- Holds a moving cable at each end of its free loop in a pipetting robot. One saddle sits on the arm, one on the head that travels 265 mm along it; 300 mm of cable hangs between them.
- The cable is a sleeved bundle of 15 thin wires, about 6.5 mm across. It must neither slip nor be crushed, and it flexes where it leaves the saddle.
- Both places offer a flat face with two M3 threads 20 mm apart. Datum: the midpoint between them. The cable crosses there, square to the line of the threads.
- On the arm, a 1.5 mm sheet lies between saddle and thread.
- On the head, the face is 28 mm long and 15 mm wide, and a sheet cover stands 18.5 mm in front of it. Screw heads must clear it too.
- Load: the loop's weight and drag, under 1 N.
- Two per robot, 600 a year.

The load is tiny; what matters is the cable's sleeve, which bends at the saddle's edge on every move. Acetal is smooth and softer than metal, so it wears the sleeve less. At 600 a year a plain block milled from acetal needs no mould. Square slot ends would put a sharp edge just where the sleeve bends, so the slot's three edges at each end have a 2 mm radius. The slot's upper corners have a 1 mm radius, so that this rounding runs on unbroken from edge to edge.

The block is 28 x 10 x 13 mm with a slot 6.5 mm wide and 5.5 mm deep across its underside. Its two feet stand on the mounting face. The screws therefore tighten against solid plastic, and the bundle is held at the slot's depth however hard they are turned. A slot as deep as the bundle's 6.5 mm would not squeeze the cable, and it could slip. At 5.5 mm the slot flattens the bundle by 1 mm, along the 6 mm between its rounded ends, and its 35 mm² still have room for the bundle's 33 mm².

The holes are 3.4 mm, 20 mm apart. The 10 mm width carries the whole 5.5 mm screw head and fits the head's 15 mm face.

With 3 mm screw heads, the 13 mm height comes to 16 mm, 2.5 mm clear of the sheet cover. It leaves 7.5 mm of acetal over the slot. The same block fits both places.

The model, in build123d:

```python
"""Cable saddle."""

from build123d import *

CUT = Mode.SUBTRACT
SADDLE_H = 13
SADDLE_PITCH = 20
SADDLE_SLOT = 6.5
SLOT_DEPTH = 5.5  # flattens the 6.5 mm bundle by 1 mm
SLOT_CORNER = 1
SLOT_ROUND = 2  # where the sleeve bends
CLEARANCE = {2.5: 2.9, 3: 3.4, 4: 4.5, 5: 5.5}


def around(half, middle=0):
    return middle - half, middle + half


def block(x, y, z, mode=Mode.ADD):
    with Locations((min(x), min(y), min(z))):
        Box(*[max(span) - min(span) for span in (x, y, z)], align=Align.MIN, mode=mode)


with BuildPart() as saddle:
    block(around(SADDLE_PITCH / 2 + 4), around(5), (0, SADDLE_H))
    block(around(SADDLE_SLOT / 2), around(5), (0, SLOT_DEPTH), CUT)
    fillet(saddle.edges().filter_by(Axis.Y).group_by(Axis.Z)[1], SLOT_CORNER)
    middles = [(edge, edge.center()) for edge in saddle.edges()]
    fillet([edge for edge, at in middles if abs(at.Y) > 4 and abs(at.X) < SADDLE_SLOT and at.Z < SADDLE_H / 2], SLOT_ROUND)  # the slot's ends
    with GridLocations(SADDLE_PITCH, 0, 2, 1):
        Hole(CLEARANCE[3] / 2)

result = saddle.part
```
